When the bottom deck of a cage is lowered, it should lock the side gates by itself. This part hangs under the deck and enters a slot on the gate.

- The deck's side rail is 20 mm wide, with a flat underside (datum). The slot's centre lies 17 mm inboard of the rail's middle.
- The slot measures 44 mm across the cage and 22 mm fore and aft, in a horizontal plate 4 mm thick whose top is 9 mm below the datum.
- The deck turns about an axis 610 mm behind the slot and 10 mm above the datum.
- The gate may stand up to 20 mm off to either side as the deck comes down, and must be drawn to its place.
- Loaded, the gate may sag by 5 mm and must stay locked.
- Sideways load: 120 N.
- Outdoors. 6,000 a year.

The gate has to be caught from 20 mm away and then held closely, so the peg is a pointed plate with a straight shank. It is laser cut from 5 mm S235, welded to the rail by the outer part of its top edge and zinc plated with the deck.

The shank is 40 mm wide, which leaves 2 mm on each side in the 44 mm slot. The point narrows to 4 mm, so it still enters when the gate is 22 - 2 = 20 mm off, and its slanted edges draw the gate in.

The shank is 26 mm long and reaches about 13 mm below the slotted plate, more than the gate sags. The whole peg is 50 mm long. At 5 mm thick it leaves 17 mm of room fore and aft, for its slightly curved path and for weld scatter. The tip and the shoulders have a radius of 3 mm so that they slide.

The part in OpenSCAD (millimetres):

```openscad
// Lock peg.

$fn = 96;

sheet_corner = 3;
peg_t = 5;
peg_w = 40;
peg_shank = 26;  // the shank stays in the lug when a loaded gate sags
peg_l = 50;
peg_tip = 4;

half = [[peg_w / 2, 0], [peg_w / 2, -peg_shank], [peg_tip / 2, -peg_l]];

module outline() {
    polygon(concat(
        [for (p = half) [-p.x, p.y]],
        [for (i = [len(half) - 1 : -1 : 0]) half[i]]
    ));
}

module plate() {
    linear_extrude(peg_t)
        hull() {
            offset(r = sheet_corner) offset(delta = -sheet_corner) outline();
            // the top corners stay square
            translate([-peg_w / 2, -sheet_corner]) square([peg_w, sheet_corner]);
        }
}

plate();
```
